This cover closes a benchtop centrifuge (10,000 a year), keeps leaks off its 50 W mains parts and is wiped with ethanol. Heights are from the bench, x and y from the rotor's axis, front at −y: it stands on a 226 mm wide plate with its top at 14.5, with screws from below at (−33, −133) and (73, −133), M4 screws to the plate's rear wall at x ±45, height 27, a 31 × 36 inlet at height 35, a 25 mm keyed button on the right at y −57, height 48, and a 220.6 mm bowl hung at 92 from four screws at radius 119 on the diagonals. Over a conical rotor, 198 across at 97 and 91 at 152, a lid with a 90.4 mm plug rests at 164 and presses a switch 52 mm out at −60 degrees; a sloping front, centred on x 20, takes two M7 shafts 75 apart and a 39 × 27 × 0.5 pane.

One moulding in flame-retardant ABS does the whole job: a box for the mains parts, a dome that follows the rotor's cone, and a sloping console. The wall is 3 mm with 1 degree of draft. Openings in the front, right and rear walls are cut level, so that three slides can form them.

- **Rim:** a 1.5 mm rebate stands on the plate and hides its edge.
- **Leaks:** a 1.5 mm lip hangs 7 mm into the bowl with 1.2 mm of play, so drops running down the dome fall inside.
- **Heat:** ten slots of 2.5 × 16 mm in the rear wall open outside the bowl.
- **Throat:** 91 mm wide and 7 mm deep, it guides the lid's plug with about 0.4 mm of play a side. A slot lets the switch's plunger through.
- **Screws:** cored bosses, 8.4 mm wide, take tapping screws for the plate and bowl.
- **Console:** the pane has its own 0.5 mm deep seat, and the shafts' nuts sit 1 mm deep.

The part in CadQuery (millimetres):

```python
"""Housing."""

from math import cos, radians, sin, tan
import cadquery as cq

WIDTH, DEPTH, CORNER = 230, 258, 17
WALL, DRAFT = 3, 1
RIM, SHOULDER, DECK, TOP = 12, 100, 111, 164
BEVEL = 34  # lean of the band between shoulder and deck
DOME_FOOT, DOME_TOP, DOME_ROUND = 104.5, 64.5, 6  # radii
THROAT, THROAT_H = 45.5, 7
CONSOLE_X, CONSOLE_W, CONSOLE_CORNER, CONSOLE_ROUND = 20, 141, 20, 5
CREASE, LEDGE, SLOPE = 37, 79.5, 28
CONSOLE_FRONT = WIDTH / 2 - DEPTH
KNOB_PITCH, KNOB_UP, DISPLAY_UP = 75, 25, 27  # up the slope from the crease
WINDOW, PANE, PANE_PLAY = (33, 21), (39, 27, 0.5), 0.2  # a clear pane under the overlay closes the window
KNOB_CLEAR, NUT_SEAT, BUSH_HOLE = 16, 1, 7.2  # under the knobs
BUTTON_Y, BUTTON_Z, BUTTON_HOLE = -57, 48, 25
BUTTON_KEY = (2, 1.2)  # keeps the switch from turning
BOSS_D, PILOT, PILOT_DEEP = 8.4, 3.5, 32.5  # for 4.2 tapping screws
BOSSES = [(CONSOLE_X + s * 53, -133) for s in (-1, 1)]
REBATE = 1.5  # in the rim, where it stands on the base
REAR_SCREW_X, REAR_SCREW_Z = 45, 27
NOTCH = (33, 42)  # round the inlet
OUTLET, OUTLET_X, OUTLET_Z, OUTLET_PITCH, OUTLETS = (2.5, 16), 78, 78, 6, 5  # warm air leaves the dry side, behind the tray's wall
LIP_T, LIP_LAP, LIP_PLAY = 1.5, 7, 1.2  # drip lip that hangs into the tray
LEAD_SLOT, LEAD_SLOT_Z = 3.4, 104  # in the lip; sealed with glue round the lid switch's lead
LID_SWITCH, LID_SWITCH_R, LID_SWITCH_TURN = (7, 13.3, 5.3), 52, -60
LID_SWITCH_HOLES = [(1, -10), (1, 10)]
PLUNGER_D = 3
FOOT_H = 13
SHEET = 1.5
COVER_CLEAR = 5
BASE = FOOT_H + SHEET  # its upper face
TRAY_TOP = 92
TRAY_T = 2
TRAY_R = 110.3
EAR_R = 119
EARS = 4


def lean(height, angle=DRAFT):
    return height * tan(radians(angle))


def side(z):
    """Half the housing's width at a height."""
    return WIDTH / 2 - lean(z - RIM)


def polar(radius, angle):
    return radius * cos(radians(angle)), radius * sin(radians(angle))


def wall_plane(origin, x, y):
    """On a drafted wall that faces (x, y), with its own y upward."""
    return cq.Plane(origin, xDir=(-y, x, 0), normal=(x, y, lean(1)))


PANEL = cq.Plane((CONSOLE_X, CONSOLE_FRONT + lean(CREASE - RIM), CREASE), xDir=(1, 0, 0), normal=(0, -1, lean(1, SLOPE)))
BUTTON_WALL = wall_plane((side(BUTTON_Z), BUTTON_Y, BUTTON_Z), 1, 0)
REAR_WALL = wall_plane((0, side(REAR_SCREW_Z), REAR_SCREW_Z), 0, 1)
KNOBS = [(s * KNOB_PITCH / 2, KNOB_UP) for s in (-1, 1)]
REAR_SCREWS = [(s * REAR_SCREW_X, 0) for s in (-1, 1)]
LID_SWITCH_AT = cq.Location((0, 0, 0), (0, 0, 1), LID_SWITCH_TURN) * cq.Location((LID_SWITCH_R, 0, TOP - WALL - LID_SWITCH[2]))
LID_SCREWS = [(LID_SWITCH_AT * cq.Location((x, y, 0))).toTuple()[0] for x, y in LID_SWITCH_HOLES]
TRAY_SCREWS = [(*polar(EAR_R, 45 + 360 / EARS * k), TRAY_TOP) for k in range(EARS)]


def rounded(width, depth, corner):
    return cq.Sketch().rect(width, depth).vertices().fillet(corner)


def cones(points, foot, top, height):
    """Upright cones that stand on the points."""
    cone = cq.Solid.makeCone(foot, top, height)
    return cq.Workplane("XY").pushPoints(points).eachpoint(lambda at: cone.moved(at))


def push(outlines, *way):
    """Outlines drawn out along a direction that need not be square to them."""
    solids = [cq.Solid.extrudeLinear(cq.Face.makeFromWires(wire), cq.Vector(*way)) for wire in outlines.vals()]
    return cq.Workplane("XY").newObject(solids).combine()


def shell(inset):
    """The housing's outer body, less an even skin."""
    console = (
        cq.Workplane("XY", origin=(CONSOLE_X, CONSOLE_FRONT + inset + 40, RIM))
        .placeSketch(rounded(CONSOLE_W - 2 * inset, 80, CONSOLE_CORNER - inset))
        .extrude(LEDGE - inset - RIM, taper=DRAFT)
        .cut(cq.Workplane(PANEL).workplane(offset=-inset).rect(400, 400).extrude(200))
    )
    # the sloping panel and the ledge above it
    console = console.faces("%PLANE").filter(lambda f: f.normalAt().z > 0.1).edges().fillet(CONSOLE_ROUND - inset)

    shoulder = SHOULDER - lean(inset, BEVEL / 2)
    body = (
        cq.Workplane("XY", origin=(0, 0, RIM))
        .placeSketch(rounded(WIDTH - 2 * inset, WIDTH - 2 * inset, CORNER - inset))
        .extrude(shoulder - RIM, taper=DRAFT)
        .faces(">Z").wires().toPending()
        .extrude(DECK - inset - shoulder, taper=BEVEL)
    )
    # the level edges round the shoulder and the deck
    body = (
        body.edges()
        .filter(lambda e: abs(e.startPoint().z - e.endPoint().z) < 0.001 and e.Center().z > shoulder - 1)
        .fillet(1.5)
    )

    crown = (DOME_TOP - inset / 2, TOP - inset)
    profile = (
        cq.Sketch()
        .polygon([(0, DECK - inset), (DOME_FOOT - inset / 2, DECK - inset), crown, (0, TOP - inset), (0, DECK - inset)])
        .vertices(cq.selectors.NearestToPointSelector((*crown, 0)))
        .fillet(DOME_ROUND - inset)
    )
    dome = cq.Workplane("XZ").placeSketch(profile).revolve(360, (0, 0, 0), (0, 1, 0))
    return body.union(dome).union(console)


def panel_holes(reach):
    """Window, pane's seat, knob holes and nut seats; level for the mould's slide, and so taller by the slope of the wall."""
    skew = lean(WALL - NUT_SEAT, SLOPE)
    inner = cq.Workplane(PANEL).workplane(offset=-WALL)
    window = inner.pushPoints([(0, DISPLAY_UP + lean(WALL, SLOPE) / 2)]).rect(WINDOW[0], WINDOW[1] + lean(WALL, SLOPE))
    bushes = inner.pushPoints([(x, y + skew / 2) for x, y in KNOBS]).slot2D(skew + BUSH_HOLE, BUSH_HOLE, 90)
    pane = (
        cq.Workplane(PANEL).workplane(offset=-PANE[2])
        .pushPoints([(0, DISPLAY_UP + lean(PANE[2], SLOPE) / 2)])
        .rect(PANE[0] + 2 * PANE_PLAY, PANE[1] + 2 * PANE_PLAY + lean(PANE[2], SLOPE))
    )
    seats = cq.Workplane(PANEL).workplane(offset=-NUT_SEAT).pushPoints(KNOBS).circle(KNOB_CLEAR / 2)
    holes = push(window, 0, -reach, 0)
    for outlines in (bushes, pane, seats):
        holes = holes.union(push(outlines, 0, -reach, 0))
    return holes


def button_hole(reach):
    wall = cq.Workplane(BUTTON_WALL).workplane(offset=-WALL - 1)
    key = wall.pushPoints([(0, -BUTTON_HOLE / 2)]).rect(BUTTON_KEY[0] + 0.2, 2 * BUTTON_KEY[1])
    return push(wall.circle(BUTTON_HOLE / 2), reach, 0, 0).union(push(key, reach, 0, 0))


def rear_holes(reach):
    wall = cq.Workplane(REAR_WALL).workplane(offset=-WALL - 1)
    outlets = [
        (s * OUTLET_X + (k - (OUTLETS - 1) / 2) * OUTLET_PITCH, OUTLET_Z - REAR_SCREW_Z)
        for s in (-1, 1)
        for k in range(OUTLETS)
    ]
    screws = wall.pushPoints(REAR_SCREWS).circle(COVER_CLEAR / 2)
    slots = wall.pushPoints(outlets).slot2D(OUTLET[1], OUTLET[0], 90)
    notch = wall.pushPoints([(0, RIM - REAR_SCREW_Z - 1 + (NOTCH[1] + 1) / 2)]).rect(NOTCH[0], NOTCH[1] + 1)
    return push(screws, 0, reach, 0).union(push(slots, 0, reach, 0)).union(push(notch, 0, reach, 0))


throat = cones([(0, 0, TOP - THROAT_H)], THROAT, THROAT + lean(THROAT_H), THROAT_H)


def plunger_slot():
    """Through the front of the throat's wall."""
    return (
        cq.Workplane("XY", origin=(0, 0, TOP - THROAT_H))
        .moveTo(THROAT + 1, 0)
        .rect(6, PLUNGER_D + 1)
        .extrude(THROAT_H - WALL, taper=3)
        .rotate((0, 0, 0), (0, 0, 1), LID_SWITCH_TURN)
        .cut(throat)
    )


low, outer = TRAY_TOP - LIP_LAP, TRAY_R - TRAY_T - LIP_PLAY - lean(LIP_LAP, DRAFT / 2)
grow = lean(DECK - low, DRAFT / 2)
flare = 2 * lean(LEAD_SLOT_Z - low, DRAFT / 2)
lead_slot = (
    cq.Workplane("XY", origin=(0, 0, low))
    .moveTo(outer, 0)
    .rect(6 + flare, LEAD_SLOT + flare)
    .extrude(LEAD_SLOT_Z - low, taper=DRAFT / 2)
    .rotate((0, 0, 0), (0, 0, 1), LID_SWITCH_TURN)
)
lip = (
    cq.Workplane("XZ")
    .polyline([(outer - LIP_T, low), (outer - 0.6, low), (outer, low + 1.5), (outer + grow, DECK), (outer - LIP_T - grow, DECK)])
    .close()
    .revolve(360, (0, 0, 0), (0, 1, 0))
    .cut(lead_slot)
)

boss_feet = [(x, y, BASE) for x, y in BOSSES]
inside = (
    lip
    .union(cones(boss_feet, BOSS_D / 2, BOSS_D / 2 + lean(DECK - BASE, DRAFT / 2), DECK - BASE))
    .union(cones(TRAY_SCREWS, BOSS_D / 2, BOSS_D / 2 + lean(DECK - TRAY_TOP), DECK - TRAY_TOP))
    .union(cones(LID_SCREWS, 2.3, 2.4, LID_SWITCH[2] + 1))  # for 2.2 tapping screws
    .intersect(shell(WALL / 2))
    .cut(cones(boss_feet, PILOT / 2, PILOT / 2 - lean(PILOT_DEEP, 0.55), PILOT_DEEP))
)

rebate = shell(WALL - REBATE).intersect(cq.Workplane("XY").box(2 * DEPTH, 2 * DEPTH, BASE, centered=(True, True, False)))

housing = (
    shell(0)
    .cut(shell(WALL))
    .cut(rebate)
    .union(inside)
    .union(cones([(0, 0, TOP - THROAT_H)], THROAT + WALL - 0.5, THROAT + WALL - 0.3, THROAT_H - 1))
    .cut(throat)
)
housing = housing.edges(">Z").edges(cq.selectors.RadiusNthSelector(0)).fillet(WALL)

deep = DECK - WALL - TRAY_TOP + 0.5
housing = (
    housing
    .cut(panel_holes(10))
    .cut(button_hole(10))
    .cut(rear_holes(10))
    .cut(plunger_slot())
    .cut(cones(TRAY_SCREWS, PILOT / 2, PILOT / 2 - lean(deep, 0.55), deep))
    .cut(cones(LID_SCREWS, 0.9, 0.84, LID_SWITCH[2] + 0.5))
)

result = housing
```
